The electronics in a drone's nose lie in an open tray, which needs a lid against rain, spray and the daily rinse. Take the middle of the tray's rear edge as datum, with y forward. The rim is 182 mm wide there and tapers to 136 mm at y 212. A flat deck, flush with the rim, runs back from that edge and carries the lid's rear wall and the gasket under it. Bosses for 2.9 mm tapping screws stand at x ±93, y 32 and at x ±76.5, y 182. A 5 mm wide foam gasket under the lid is squeezed from 1.5 to 1 mm. Just behind, at y −3, stands the front wall of the next cover. It is 180 mm wide at its foot, 116 mm at its top and 60 mm high, and the nose should carry on its lines. Make 5,000 a year; the lid should be easy to see from afar.

A faceted hood carries on the neighbour's lines. It is 184 mm wide and 62 mm high at the rear, so it stands about 2 mm proud all round and hides small misalignments. Its top runs level to y 58 and then falls toward the front, which sheds water and air.

I injection-mould it in red PC-ABS with a 2 mm wall. It thins to 1.4 mm at the foot of the front slope, which PC-ABS still fills, and grows to 2.5 mm where the sides meet the top. The colour is in the plastic, so scratches don't show as they would in paint. Every wall leans, so the hood leaves a plain two-part mould. The rear wall leans least, about 1.5 degrees outside and as little as 0.7 inside, and stays 0.5 mm from the next cover at its foot. The gate sits on that wall, where the neighbour hides its mark.

Four ears, 3 mm thick, spread the screws' pull onto the gasket. Their holes are 3.4 mm.

The part in build123d (millimetres):

```python
"""Nose cover. The origin lies 118 mm behind the brief's datum, so y here is 118 more; z = 0 is the lid's foot, on the gasket."""

import math
from functools import cache
from build123d import *

def tan(angle):
    return math.tan(math.radians(angle))


def both_u(half):
    """The corners of one half, and their mirror images across the v axis."""
    return [*half, *[(-c[0], *c[1:]) for c in reversed(half) if c[0]]]


def rect(u0, u1, v0, v1, radius=0):
    return [(u, v, radius) if radius else (u, v) for u, v in ((u0, v0), (u1, v0), (u1, v1), (u0, v1))]


def centred(width, height, radius=0, about=(0, 0)):
    return rect(about[0] - width / 2, about[0] + width / 2, about[1] - height / 2, about[1] + height / 2, radius)


WALL = 2.5
COVE = WALL / 2
CLEAR = {3: 3.4, 4: 4.5, 5: 5.5, 6: 6.6, 8: 8.5}  # clearance holes by thread; those for M3 to M6 are ISO 273 medium
COVER_WALL = 2
NOSE_START, NOSE_END = 115.5, 330
NOSE_ROWS = [(0, 92, NOSE_START, 68, NOSE_END), (16, 91, NOSE_START + 0.4, 66, 327), (46, 76, NOSE_START + 1.2, 56, 262), (62, 60, NOSE_START + 1.6, 54, 176)]
NOSE_SCREWS = both_u([(93, 150), (76.5, 300)])
CUT = Mode.SUBTRACT


def at_z(z):
    return Plane.XY.offset(z)


def corner_arcs(corners):
    """For each corner (u, v) or (u, v, radius): where its rounding starts, its middle, its end and its centre."""
    arcs = []
    for before, corner, after in zip([corners[-1], *corners[:-1]], corners, [*corners[1:], corners[0]]):
        p = Vector(*corner[:2])
        if len(corner) < 3 or not corner[2]:
            arcs.append((p, None, p, None))
            continue
        a, b = (Vector(*before[:2]) - p).normalized(), (Vector(*after[:2]) - p).normalized()
        half, radius, inward = math.acos(a.dot(b)) / 2, corner[2], (a + b).normalized()
        centre = p + inward * (radius / math.sin(half))
        arcs.append((p + a * (radius / math.tan(half)), centre - inward * radius, p + b * (radius / math.tan(half)), centre))
    return arcs


def inset(corners, by):
    """The same outline, a wall's thickness further in."""
    points = [Vector(*c[:2]) for c in corners]
    sense = math.copysign(1, sum(a.cross(b).Z for a, b in zip(points, points[1:] + points[:1])))
    moved = []
    for before, p, after, corner in zip(points[-1:] + points[:-1], points, points[1:] + points[:1], corners):
        a, b = (p - before).normalized(), (after - p).normalized()
        q = p + Vector(-a.Y - b.Y, a.X + b.X) * (sense * by / (1 + a.dot(b)))
        moved.append((q.X, q.Y, *[max(r - by * math.copysign(1, a.cross(b).Z * sense), 0.5) for r in corner[2:]]))
    return moved


def outline(corners, plane=Plane.XY):
    """A closed sketch through corners (u, v) or (u, v, radius)."""
    arcs = corner_arcs(corners)
    with BuildSketch(plane) as sketch:
        with BuildLine():
            for (start, middle, end, _), following in zip(arcs, arcs[1:] + arcs[:1]):
                if middle is not None:
                    ThreePointArc(start, middle, end)
                if (following[0] - end).length > 1e-6:
                    Line(end, following[0])
        make_face()
    return sketch.sketch


def pad(corners, start, end, draft=0, plane=Plane.XY, mode=Mode.ADD):
    """Extrudes an outline from one level of the plane to another; with draft it narrows toward the end."""
    sketch = outline(corners, plane.offset(start))
    if draft:
        loft([sketch, outline(inset(corners, abs(end - start) * tan(draft)), plane.offset(end))], ruled=True, mode=mode)
    else:
        extrude(sketch, end - start, dir=plane.z_dir, mode=mode)


def bosses(centres, diameter, start, end, draft=0, plane=Plane.XY, mode=Mode.ADD):
    """Round bosses that have their diameter at the start and narrow toward the end."""
    length, standing = abs(end - start), (Align.CENTER, Align.CENTER, Align.MIN)
    with Locations(*[plane.location * Pos(u, v, start) * Rot(180 * (end < start), 0, 17) for u, v in centres]):
        if draft:
            Cone(diameter / 2, diameter / 2 - length * tan(draft), length, align=standing, mode=mode)
        else:
            Cylinder(diameter / 2, length, align=standing, mode=mode)


def holes(centres, diameter, start, end, draft=0, plane=Plane.XY):
    bosses(centres, diameter, start, end, draft, plane, CUT)


def cove(part, where=lambda middle: True, radius=COVE):
    """Rounds the sharp inside corners of the piece so far, or those whose middle lies somewhere."""
    beside, corners = {}, []
    for face in part.faces():
        for edge in face.edges():
            middle = edge @ 0.5
            if edge in beside and where(middle) and beside[edge].normal_at(middle).cross(face.normal_at(middle)).dot(edge % 0.5) > 0.4:
                corners.append(edge)
            beside[edge] = face
    fillet(corners, radius)


def hood(rows, wall=0, mode=Mode.ADD):
    """A faceted hood through its rows, or with a wall the room under it."""
    levels = [rows[0][0], *[row[0] - wall * k for row, k in zip(rows[1:], (0.3, 0.7, 1))]]
    plans = [inset(both_u([(row[1], row[2], 12), (row[3], row[4], 12)]), wall * k) for row, k in zip(rows, (1, 1, 0.9, 0.8))]
    loft([outline(plan, at_z(z)) for plan, z in zip(plans, levels)], ruled=True, mode=mode)


def screw_ears(centres, start, end):
    for x, y in centres:
        pad(centred(13, 11, 4, (x - math.copysign(1.5, x), y)), start, end, 2)


@cache
def make_nose_cover():
    with BuildPart() as part:
        hood(NOSE_ROWS)
        screw_ears(NOSE_SCREWS, 0, 3)
        hood(NOSE_ROWS, COVER_WALL, CUT)
        cove(part, lambda p: p.Z > NOSE_ROWS[2][0] + 1, 0.6)
        holes(NOSE_SCREWS, CLEAR[3], 0, 3)
    return part.part


result = make_nose_cover()
```
